An ornament in the shape of a feathered wing goes on the outer face of each side of a child's kitchen tower, which makes 6,000 a year, left and right together. Taking the first fixing screw as the datum, with x towards the entry and y up, the second screw is at (95, -50) mm, the side's top edge is at y 55, and a 15.5 mm recess at (70, 4) with a bolt head just below the surface has to be hidden. The screws are M6 × 20 and need at least 6 mm of thread in inserts that begin 6 mm inside the side; the wing may overhang the side's entry edge up to x 265, where children brush past it, and it carries no load beyond a tug.

Thickness follows from the screw: 20 mm less 6 mm of side and 6 mm of wing leaves 8 mm of thread in the insert. Plywood of 6 mm is thus thin enough, and its crossed layers help the feathers to resist a tug across the grain.

The shape is 128 mm high and just under 290 mm long, with a curved back and three feathers towards the entry. Its broad root covers the bolt recess.

Because children brush past, the feather tips are blunt, with radii of 6 and 10 mm, and the edges are rounded by 1 mm on both faces. The notches between feathers have a 2 mm radius, which a small router cutter can follow.

Both faces are alike and the two 6.4 mm holes are plain, so the same piece turned over serves the other side of the tower. One routing program then makes all 6,000. The wing is painted separately, before it is screwed on.

The model, in CadQuery:

```python
"""Wing.

x and y run from its lower back corner, before rounding, and z from the middle of its thickness.
The first fixing screw, from which the brief measures, is at (60, 73).
"""

import math

import cadquery as cq

WING_T = 6
WING_H = 128
WING_EDGE_R = 1
LOW_FEATHER = [(192, 0), (222, 11), (250, 33)]
MID_FEATHER = [(228, 43), (268, 46), (242, 68)]
TOP_FEATHER = [(270, 94), (291, WING_H)]
TIP_R, MID_TIP_R, NOTCH_R = 6, 10, 2
WING_HOLES = [(60, 73), (155, 23)]
WING_HOLE_D = 6.4  # in wing and side


def corners(body, *points):
    return body.newObject(
        [body.edges(cq.selectors.NearestToPointSelector((x, y, 0))).val() for x, y in points]
    )


def wing_blank():
    arc_mid = (WING_H * (1 - math.sqrt(0.5)), WING_H * math.sqrt(0.5))
    blank = (
        cq.Workplane("XY", origin=(0, 0, -WING_T / 2))
        .moveTo(0, 0)
        .lineTo(*LOW_FEATHER[0])
        .threePointArc(*LOW_FEATHER[1:])
        .lineTo(*MID_FEATHER[0])
        .lineTo(*MID_FEATHER[1])
        .lineTo(*MID_FEATHER[2])
        .threePointArc(*TOP_FEATHER)
        .lineTo(WING_H, WING_H)
        .threePointArc(arc_mid, (0, 0))
        .close()
        .extrude(WING_T)
    )
    blank = corners(blank, LOW_FEATHER[0], LOW_FEATHER[-1], TOP_FEATHER[-1]).fillet(TIP_R)
    blank = corners(blank, MID_FEATHER[1]).fillet(MID_TIP_R)
    return corners(blank, (0, 0), MID_FEATHER[0], MID_FEATHER[-1]).fillet(NOTCH_R)


wing = (
    wing_blank()
    .faces("<Z or >Z")
    .edges()
    .fillet(WING_EDGE_R)
    .faces(">Z")
    .workplane(origin=(0, 0, 0))
    .pushPoints(WING_HOLES)
    .hole(WING_HOLE_D)
)

result = wing
```
